This is the visible half of a track sprocket on a teaching robot; it drives the track's outer edge.

Measure z outboard from the frame plate. The inner half offers a seat at z = 25 and a collar of 13.9 mm bore up to z = 30. The collar is cut by four slots, 1.3 mm wide and 90 degrees apart, each in line with a tooth. A 6 mm metal spigot ends at z = 26.66. An M3 cap screw with a 9 mm washer clamps on it from outside, and its key needs a straight way in.

The track has 8 mm pitch, 20 seats a turn and 3 mm hinge barrels. The barrels stand free from z = 39.5 to 43; inboard of that is solid track, which drifts 0.5 mm. Guide horns sweep z = 29 to 31.5 down to a radius of 18.7 mm.

The worst torque is 0.9 N·m. Annual need: 6,000.

The free barrels fix the tooth ring at the outer edge while the seat lies about 16 mm further in, so a deep hub joins the two. ABS suits a visible moulding with fine detail and is stiff enough here.

The 2 mm ring spans z = 40.5 to 42.5, 1 mm clear of the solid track, with its inner side bevelled to lead links in. Ten spokes, 1.8 mm wide, carry it from a 21.5 mm hub. An 11 mm hole down the hub admits washer, screw and key. Its floor is 1.7 mm thick and ends at z = 26.7, so the washer nips it by 0.04 mm before landing on the spigot.

Four 1.2 mm ribs stiffen the foot and fit the collar's slots. If this ring took all the torque, each rib would carry 900 / (4 x 7.8) = 29 N, about 5 MPa on its side. The twenty small bolt heads are decoration.

CAD program (CadQuery, mm):

```python
"""Outer sprocket."""

import math
import cadquery as cq

PITCH = 8
KNUCKLE_R = 1.5  # of the track's hinge barrels
TEETH, TIP_D = 20, 54.6
TOOTH_SEAT_R, TOOTH_FLANK, TOOTH_TIP_R = 2.1, 38, 0.6
TOOTH_LEAD, TOOTH_LEAD_H = 0.55, 2.5  # the teeth's sides are bevelled, to draw an entering link into line
ROOT_PLAY = 0.15  # under each knuckle
SPROCKET_OUT = 42.5
RING_T = 2
RING_BORE, RING_STEP_D, RING_STEP, RING_DEPTH = 35, 39.4, 0.4, 4.5
RING_BOLT_CIRCLE, RING_BOLT_D, RING_BOLT_H = 43, 1.3, 0.6
SPOKES, SPOKE_W, SPOKE_R, SPOKE_TURN = 10, 1.8, 1, -9
HUB_D, HUB_SUNK, HUB_DEPTH, HUB_HOLE = 21.5, 3, 8, 11
HUB_RING_D, HUB_RING_H = 17, 0.3
SPROCKET_WALL = 1.7
SPROCKET_JOINT = 25  # where the halves meet
KEYS = 4
KEY_T = 1.2
SPIGOT_HOLE = 6.3
DRAFT = math.tan(math.radians(1))
PITCH_R = PITCH / 2 / math.sin(math.pi / TEETH)


def polar(r, degrees):
    return r * math.cos(math.radians(degrees)), r * math.sin(math.radians(degrees))


def revolved(points):
    """A half section in the XZ plane, from corners (r, z) or (r, z, radius), turned about Z."""
    sketch = cq.Sketch().polygon([p[:2] for p in points + points[:1]])
    for p in points:
        if len(p) == 3:
            sketch.vertices(cq.selectors.NearestToPointSelector((p[0], p[1], 0))).fillet(p[2]).reset()
    return cq.Workplane("XZ").placeSketch(sketch).revolve(360, (0, 0, 0), (0, 1, 0))


def around(shape, count, start=0):
    """Copies of a shape, turned about Z."""
    return cq.Workplane("XY").polarArray(0, start, 360, count).eachpoint(lambda loc: shape.moved(loc))


HUB_TOP = SPROCKET_OUT - HUB_SUNK
HUB_BACK = HUB_TOP - HUB_DEPTH
RING_BACK = SPROCKET_OUT - RING_DEPTH
WEB_BACK = [(HUB_D / 2 + 0.8, HUB_BACK), (RING_BORE / 2 - 0.8, RING_BACK)]
TUBE_R = HUB_HOLE / 2 + SPROCKET_WALL - 0.3  # the outer half's foot


def tooth_ring(bore):
    """Twenty teeth, the first on +x; each gap seats one knuckle."""
    seat = PITCH_R + TOOTH_SEAT_R - KNUCKLE_R - ROOT_PLAY
    along, half = polar(TOOTH_SEAT_R, 90 + TOOTH_FLANK)
    out, spread = polar(4, TOOTH_FLANK)
    back = cq.Workplane("XY", origin=(0, 0, SPROCKET_OUT - RING_T))
    gap = (
        back.moveTo(seat + along, half)
        .threePointArc((seat - TOOTH_SEAT_R, 0), (seat + along, -half))
        .lineTo(seat + along + out, -half - spread)
        .lineTo(seat + along + out, half + spread)
        .close()
        .extrude(RING_T)
    )
    return (
        cq.Workplane("XY", origin=(0, 0, SPROCKET_OUT - RING_T))
        .circle(TIP_D / 2)
        .circle(bore / 2)
        .extrude(RING_T)
        .cut(around(gap.val(), TEETH))
        .edges("|Z")
        .filter(lambda e: math.hypot(e.Center().x, e.Center().y) > TIP_D / 2 - 0.01)
        .fillet(TOOTH_TIP_R)
        .rotate((0, 0, 0), (0, 0, 1), 180 / TEETH)
    )


def tooth_bevel(z, way):
    """What comes off the teeth's side at z; way points into the ring."""
    tip = TIP_D / 2
    return revolved([(tip - TOOTH_LEAD_H, z), (tip + TOOTH_LEAD_H, z), (tip + TOOTH_LEAD_H, z + 2 * way * TOOTH_LEAD)])


def spoke_window(z, inset):
    """The opening between two spokes, about +x."""
    apex = (SPOKE_W / 2 + inset) / math.sin(math.pi / SPOKES)
    x, y = polar(RING_BORE, 180 / SPOKES)
    return (
        cq.Sketch()
        .circle(RING_BORE / 2 - 0.2 - inset)
        .circle(HUB_D / 2 + 0.2 + inset, mode="s")
        .polygon([(apex, 0), (apex + x, -y), (apex + x, y), (apex, 0)], mode="i")
        .clean()
        .vertices()
        .filter(lambda v: abs(v.Center().y) > 0.1)
        .fillet(SPOKE_R - inset)
        .reset()
        .moved(cq.Location((0, 0, z)))
    )


wall, hub, hole, bore, step = SPROCKET_WALL, HUB_D / 2, HUB_HOLE / 2, RING_BORE / 2, RING_STEP_D / 2
floor, ledge = SPROCKET_JOINT + wall, SPROCKET_OUT - RING_STEP

# hub, dished web and rim in one section
sprocket = revolved([
    (SPIGOT_HOLE / 2, SPROCKET_JOINT), (TUBE_R, SPROCKET_JOINT, 0.5), (TUBE_R + 0.2, HUB_TOP - wall, 0.5),
    (hub - wall + 0.2, HUB_TOP - wall, 0.5), (hub - wall + 0.35, HUB_BACK), *WEB_BACK, (bore + wall, RING_BACK),
    (step + 0.2, SPROCKET_OUT - RING_T), (step + 0.2, ledge), (bore + 0.05, ledge), (bore, ledge - 0.3), ((hub + bore) / 2 + 0.5, HUB_TOP + 0.1, 6),
    (hub + 0.05, HUB_TOP - 1.1), (hub, HUB_TOP - HUB_RING_H, 0.4), (HUB_RING_D / 2 + 0.1, HUB_TOP - HUB_RING_H), (HUB_RING_D / 2, HUB_TOP),
    (hole, HUB_TOP), (hole - 0.2, floor, 0.5), (SPIGOT_HOLE / 2, floor)])
window = (
    cq.Workplane("XY")
    .placeSketch(spoke_window(SPROCKET_OUT, 0), spoke_window(HUB_BACK - 0.5, DRAFT * (SPROCKET_OUT - HUB_BACK)))
    .loft()
)
sprocket = sprocket.cut(around(window.val(), SPOKES, SPOKE_TURN + 180 / SPOKES))
sprocket = sprocket.union(tooth_ring(RING_STEP_D)).cut(tooth_bevel(SPROCKET_OUT - RING_T, 1))

# ribs, which stiffen the foot and take its torque
foot, head, skirt = SPROCKET_JOINT + 0.6, HUB_TOP - wall / 2, hub - wall / 2
half, grow = KEY_T / 2, DRAFT / 2 * (HUB_TOP - SPROCKET_JOINT)
key = (
    cq.Workplane("YZ")
    .polyline([(-half, SPROCKET_JOINT), (half, SPROCKET_JOINT), (half + grow, HUB_TOP), (-half - grow, HUB_TOP)])
    .close()
    .extrude(hub)
)
rib = (
    cq.Workplane("XZ")
    .polyline([(TUBE_R - 0.5, foot), (TUBE_R + wall, foot), (skirt, HUB_BACK), (skirt, head), (TUBE_R - 0.5, head)])
    .close()
    .extrude(KEY_T, both=True)
    .intersect(key)
)
sprocket = sprocket.union(around(rib.val(), KEYS))

bolt = cq.Solid.makeCone(RING_BOLT_D / 2, RING_BOLT_D / 2 - 0.2, RING_BOLT_H, cq.Vector(RING_BOLT_CIRCLE / 2, 0, SPROCKET_OUT))
sprocket = sprocket.union(around(bolt, TEETH))

result = sprocket
```
